A holding brake's friction disc must turn with a servo motor's shaft yet slide freely along it. This hub links the two. Positions are from the shaft shoulder on which it seats, toward the rear.

- Shaft: 35 mm seat, 42 mm shoulder; a 10 × 8 × 22 mm parallel key centred at 13 mm, standing 3 mm out of the seat. A circlip for a 35 mm shaft has its groove at 26 mm.
- Disc: steel, 2.8 mm thick, running at 13.4 to 16.2 mm. Its opening is ours to shape with the hub.
- Assembly: the disc arrives from the rear, inside the brake, after a bearing of 62 mm outside diameter is already on the shaft. It may hang slightly off centre.
- Room: the fixed brake parts have a 78 mm bore.
- Torque: 54 N m, both ways, mostly at rest.
- 12,000 a year.

The disc has to pass over a 62 mm bearing, so whatever drives it must be larger than that. A square of 64 mm across flats does it and needs only four milled faces; a spline of that size would need far more cutting.

I turn the hub from C45 at 76 mm diameter, which leaves 1 mm to the fixed parts. The circle trims the square's corners and leaves flats 41 mm wide. They run from 6 to 26 mm, so the disc sits well inside them with room to slide. A 1.5 mm chamfer at the rear end of each flat guides in a disc that hangs off centre.

The 26 mm length fills the seat from shoulder to circlip. The keyway is broached right through, under a corner of the square, where the metal is thickest. At 54 N m the key carries 3.1 kN on about 12 × 3 mm, or 86 MPa, which C45 bears easily.

The part in CadQuery (millimetres):

```python
"""Brake hub. A round nose toward the rotor, and a square on which the disc slides; its lead-in centres the released disc."""

import cadquery as cq

HUB_SEAT_R = 17.5
BRAKE_EDGE = 1
SQUARE = 64
SQUARE_LEAD = 1.5
BRAKE_HUB_R = 38
BRAKE_HUB_L = 26
BRAKE_HUB_NOSE = 6
KEY_W = 10
HUB_KEYWAY_R = 20.8


bush = (
    cq.Workplane("XY")
    .circle(BRAKE_HUB_R)
    .circle(HUB_SEAT_R)
    .extrude(BRAKE_HUB_L)
    .faces("|Z")
    .edges()
    .chamfer(BRAKE_EDGE)
)

nose = cq.Workplane("XY").circle(BRAKE_HUB_R + 1).extrude(BRAKE_HUB_NOSE)
square = (
    cq.Workplane("XY")
    .workplane(offset=BRAKE_HUB_NOSE)
    .rect(SQUARE, SQUARE)
    .extrude(BRAKE_HUB_L - BRAKE_HUB_NOSE)
    .faces(">Z")
    .edges()
    .chamfer(SQUARE_LEAD)
    .rotate((0, 0, 0), (0, 0, 1), 45)
)

keyway = cq.Workplane("XY").box(HUB_KEYWAY_R, KEY_W, BRAKE_HUB_L, centered=(False, True, False))

result = bush.intersect(nose.union(square)).cut(keyway)
```
